We need the upper of two sprung cutting jaws for a fingernail clipper, 500,000 a year. Measure x from the corners of the lower cutting edge toward the tail, and z from the lower jaw's flat inner face.

- Lower jaw: its edge is an arc of radius 25 mm over a 12.5 mm chord, at z = 1.85. Its tail is 11 mm wide, ends at x = 76.5 and has a 3 mm hole at x = 72. Ours lies on it behind x = 58, ends flush, and is fixed to it at x = 66.
- Ahead of x = 58 ours rises at 5.3 degrees. The edges then stand 1.6 mm apart; ours closes 0.1 mm ahead.
- An upright 4 mm pin passes through at x = 6.6 while the jaw swings 0.6 degrees up and 1.5 down about the weld.
- Side walls stand 12.9 mm apart at x = 0 and 11.4 mm at the tail.
- A lever presses with 528 N at x = 13.2; the edge takes 330 N.

Draw it sprung, with the leaf straight; it then pushes up with 28 N at the pin. Bathroom use.

The jaw has to cut, spring and resist steam, so it is hardened 420 stainless, stamped from coil.

Bending is worst at x = 58: 528 N x 44.8 mm less 330 N x 58 mm, on 11.4 x 1.6 mm, gives about 930 MPa, against a yield near 1,350. At 1.2 mm it would yield.

The program shows the jaw sprung. Stamped to that shape it would not push back at all, so the press tool must also bend the leaf by 2.2 degrees at x = 48, away from the lower jaw. At the pin this lifts the free leaf by 41.4 mm x tan 2.2 degrees, or 1.6 mm, and pressing it straight takes about 28 N.

The strip tapers from 12.5 to 11 mm, which leaves 0.2 mm to each side wall. A 5.3-degree kink lays the tail flat for welding, and its 3 mm hole lines up with the lower one.

The pin hole is a slot, 4.9 x 4.3 mm. The tilted strip needs about 4.2 mm along its length for a 4 mm pin, and the swing shifts it by another 0.2 mm, so a round 4.3 mm hole would bind on a pin that stands still.

The front is bent toward the lower jaw at 42 degrees, with an inside radius of 2.4 mm, or 1.5 thicknesses. Grinding its end face leaves a 38-degree wedge, concave to match the lower edge.

CAD program (CadQuery, mm):

```python
"""Upper jaw."""

from math import cos, radians, sin, sqrt, tan
import cadquery as cq

JAW_L, JAW_W = 76.5, 12.5
JAW_T = 1.6  # thinner jaws bow too far under the cut
KINK_X, SPREAD = 58, 5.3  # where the V closes, and its angle
EDGE_R = 25  # the edges are concave
EDGE_H, LIP_R, LIP_ANGLE, WEDGE = 3.45, 2.4, 42, 38  # lip and cutting wedge
OVERBITE = 0.1  # the upper edge closes ahead of the lower
KINK_R = 6
PIN_HOLE, PIN_SLOT = 4.3, 4.9  # the upper jaw swings along the pin, so its hole is long
TAIL_W, TAIL_R, TAIL_HOLE, TAIL_HOLE_X = 11, 1.5, 3, 72
PIN_X = 6.6
FRONT = -3  # the strip's outline starts ahead of the edge
EDGE_AXIS = -sqrt(EDGE_R**2 - (JAW_W / 2) ** 2)
FACE_LEAN = 90 - LIP_ANGLE - WEDGE
UPPER = (KINK_X + OVERBITE, SPREAD)
SLOT_X = KINK_X + OVERBITE - (KINK_X - PIN_X) / cos(radians(SPREAD))


def slope(angle):
    return tan(radians(angle))


def jaw_half(x):
    return (JAW_W + (TAIL_W - JAW_W) * x / JAW_L) / 2


def both_sides(*half):
    return [*[(x, -y) for x, y in half], *reversed(half)]


def on_arc(x, z, radius, angle):
    """The point of an arc about (x, z), at an angle from the vertical."""
    return (x + radius * sin(radians(angle)), z + radius * cos(radians(angle)))


def tail(leaf, kink):
    """The welded face of a jaw."""
    return cq.Plane(cq.Location((leaf, 0, JAW_T), (0, kink, 0)) * cq.Location((-KINK_X, 0, 0)))


def jaw_sheet(leaf, kink):
    """A jaw's formed sheet, lying on its outer face with the lip up."""
    foot = (EDGE_H - JAW_T) / slope(LIP_ANGLE)
    lip_x, lip_z = foot + LIP_R * slope(LIP_ANGLE / 2), JAW_T + LIP_R
    lip = (  # curved lip
        cq.Workplane("XZ", origin=(EDGE_AXIS + EDGE_R, 0, 0))
        .moveTo(-JAW_T, EDGE_H + JAW_T * slope(LIP_ANGLE))
        .lineTo(*on_arc(lip_x, lip_z, LIP_R, 180 + LIP_ANGLE))
        .tangentArcPoint((lip_x, JAW_T), relative=False)
        .lineTo(3 * PIN_X, JAW_T)
        .lineTo(3 * PIN_X, 0)
        .lineTo(lip_x, 0)
        .tangentArcPoint(on_arc(lip_x, lip_z, LIP_R + JAW_T, 180 + LIP_ANGLE), relative=False)
        .close()
        .revolve(360, (-EDGE_R, 0), (-EDGE_R, 1))
    )
    bend_x = leaf - (KINK_R + JAW_T) * slope(kink / 2)
    leaf_and_tail = (  # spring leaf and tail; sprung, the leaf is straight within 0.15
        cq.Workplane("XZ")
        .moveTo(PIN_X, 0)
        .lineTo(PIN_X, JAW_T)
        .lineTo(bend_x, JAW_T)
        .tangentArcPoint(on_arc(bend_x, -KINK_R, KINK_R + JAW_T, kink), relative=False)
        .polarLine(JAW_L, -kink)
        .polarLine(JAW_T, -90 - kink)
        .lineTo(*on_arc(bend_x, -KINK_R, KINK_R, kink))
        .tangentArcPoint((bend_x, 0), relative=False)
        .close()
        .extrude(2 * JAW_W, both=True)
    )
    return lip.union(leaf_and_tail)


def jaw_outline(leaf, kink):
    corners = both_sides((FRONT, jaw_half(FRONT)), (JAW_L, TAIL_W / 2))
    plan = cq.Sketch().polygon([*corners, corners[0]]).vertices(">X").fillet(TAIL_R)
    return cq.Workplane(tail(leaf, kink)).placeSketch(plan).extrude(JAW_W, both=True)


def jaw(leaf, kink, pin_hole):
    # ground bevel of the cutting edge
    lean = 2 * EDGE_H * slope(FACE_LEAN)
    bevel = cq.Workplane(
        obj=cq.Solid.makeCone(
            EDGE_R + lean, EDGE_R - lean, 4 * EDGE_H, cq.Vector(EDGE_AXIS, 0, -EDGE_H), cq.Vector(0, 0, 1)
        )
    ).rotate((EDGE_AXIS, 0, 0), (EDGE_AXIS, 0, 1), 180)
    tail_hole = (
        cq.Workplane(tail(leaf, kink))
        .center(TAIL_HOLE_X, 0)
        .circle(TAIL_HOLE / 2)
        .extrude(JAW_W, both=True)
    )
    return (
        jaw_sheet(leaf, kink)
        .intersect(jaw_outline(leaf, kink), clean=True)
        .cut(bevel)
        .cut(pin_hole)
        .cut(tail_hole)
    )


result = jaw(*UPPER, cq.Workplane("XY").center(SLOT_X, 0).slot2D(PIN_SLOT, PIN_HOLE).extrude(JAW_T))
```
